The key in the box must open a pair of handcuffs and set their second lock. It is carried on a key ring.
- Post in the lock: 1.8 mm across, standing 5.0 mm above a 3.4 mm collar on which the key's mouth rests. The collar's top is 5.6 mm below the case's outer face.
- Keyhole: 4.2 mm, with a slot 1.3 mm wide reaching 3.9 mm from the axis.
- The lever that it lifts, against about 7 N, reaches 3.4 mm above the collar; a plate lies 3.6 mm above it. The chamber's radius is 3.9 mm.
- Second lock: a slot 2.8 mm wide, with a sliding bolt 2.2 mm below the outer face and the case's floor 6.2 mm below it.
- Pockets, sweat and rain.
- 100,000 a year.

Both ends work. The barrel is 3.4 mm outside with a 2.0 mm bore, so it slides over the post. The bore is 5.5 mm deep, which lets the mouth rest on the collar before the post bottoms.

The bit is 1 mm thick and reaches 3.55 mm from the axis. That passes the keyhole's slot and turns in the chamber with 0.35 mm to spare. It runs 2.5 mm back from the mouth, within the lever's height and clear of the plate above.

At the other end a 1.3 mm pin stands 3.5 mm out of the grip. It reaches 1.3 mm past the bolt's upper face and stays well off the floor. The grip is a flat ring, 12 mm across with a 7 mm hole for a key ring.

A hollow barrel, bit, ring and pin in one piece suit metal injection moulding, with a side core for the bore. The steel is 42CrMo4, hardened because the barrel's wall is only 0.7 mm, then nickel plated.

The model, in CadQuery:

```python
"""Key. Barrel along +x from its mouth, bit toward +y; the tip sets the double lock"""

import cadquery as cq

END_R = 0.5
BARREL_D, BARREL_BORE, BARREL_DEPTH, BIT_R, BIT_T, BIT_L = 3.4, 2, 5.5, 3.55, 1, 2.5
GRIP_AT, GRIP_D, GRIP_BORE, GRIP_T, TIP_D, TIP_L = 23, 12, 7, 2, 1.3, 3.5

barrel_l = GRIP_AT - GRIP_BORE / 2 - END_R
round_r = GRIP_T / 2

grip = (
    cq.Workplane("XY")
    .center(GRIP_AT, 0)
    .circle(GRIP_D / 2)
    .circle(GRIP_BORE / 2)
    .extrude(GRIP_T / 2, both=True)
    .edges("%CIRCLE")
    .fillet(END_R)
)

bit = cq.Workplane("YZ").center(BIT_R / 2, 0).slot2D(BIT_R, BIT_T).extrude(BIT_L)

barrel = (
    cq.Workplane("XY")
    .moveTo(0, 0)
    .lineTo(barrel_l, 0)
    .lineTo(barrel_l, BARREL_D / 2 - round_r)
    .tangentArcPoint((-round_r, round_r))
    .lineTo(0, BARREL_D / 2)
    .close()
    .revolve(360, (0, 0, 0), (1, 0, 0))
)

tip = (
    cq.Workplane("YZ", origin=(GRIP_AT + GRIP_D / 2 - 1, 0, 0))
    .circle(TIP_D / 2)
    .extrude(TIP_L + 1)
)

bore = cq.Workplane("YZ").circle(BARREL_BORE / 2).extrude(BARREL_DEPTH)

result = grip.union(bit).union(barrel).union(tip).cut(bore)
```
